Under the roof of a field robot, four identical rails carry the edges of the cover panels. Design that rail.

- Datum: the robot's middle, x to the rear.
- Two welded steel posts, 30 mm square, hold it from below, centred at x = -330 and x = 400 (406 in two of the four places).
- Panels lie on its flat top and take M6 screws from above at x = -380, -260, 40, 340 and 460. Nobody can hold a nut underneath.
- The panels' end bends lie at x = -400 and x = 480; stay between them.
- A mechanic may lean on the middle with 300 N.
- Outdoors, wet and dusty.
- 120 a year.

This is a straight beam with five threads in its top, so I saw it from 30 x 30 x 2.5 mm square tube in S235. It matches the posts' width and welds to them all round. It is 872 mm long and ends 4 mm short of each panel bend.

The 2.5 mm wall is too thin for a lasting M6 thread. Each screw gets a self-clinching nut in an 8.7 mm hole in the top wall. A 12 mm hole straight below lets the nut, 11 mm across, and its anvil in.

Those holes sit near midspan, so I check there. 300 N on a 730 mm span gives 55 N m. With both holes taken out, the section modulus is about 1,400 mm³ at the bottom face, so the stress is 39 MPa. The tube is powder coated after welding.

CAD program (build123d, mm):

```python
"""Ridge tube. z runs rearward from its front end, which lies at the robot's x = -396; +x is up."""

from build123d import *

CLINCH = {5: (6.4, 8.7, 2), 6: (8.7, 11, 4)}  # self-clinching nuts: hole, body, height
RIDGE_TUBE = (30, 30, 2.5)
CROWN_X = (-400, 480)
ROOF_SCREW_XS = (-380, -260, 40, 340, 460)
X = Vector(1, 0, 0)
Z = Vector(0, 0, 1)


def at(point, z_dir=Z, x_dir=None):
    return Location(Plane(origin=Vector(point), x_dir=x_dir, z_dir=z_dir))


def drill(d, points, along=Z, reach=12):
    """Holes that reach so far to each side of the points."""
    with Locations(*[at(p, along) for p in points]):
        Hole(d / 2, reach)


def tube_section(size, plane):
    """Rectangular hollow section, EN 10219."""
    w, h, wall = size
    with BuildSketch(plane) as section:
        RectangleRounded(w, h, 2 * wall)
        RectangleRounded(w - 2 * wall, h - 2 * wall, wall, mode=Mode.SUBTRACT)
    return section.sketch


NUT_ACCESS = 12  # in a tube's other wall, for a clinch nut and its anvil
RIDGE_XS = (CROWN_X[0] + 4, CROWN_X[1] - 4)
size = RIDGE_TUBE
length = RIDGE_XS[1] - RIDGE_XS[0]
holes = [x - RIDGE_XS[0] for x in ROOF_SCREW_XS]
ds = (NUT_ACCESS, CLINCH[6][0])

with BuildPart() as tube:
    extrude(tube_section(size, Plane.XY), length)
    for side, d in zip((-1, 1), ds if holes else ()):
        drill(d, [(side * size[0] / 2, 0, z) for z in holes], X, size[2] + 1)

result = tube.part
```
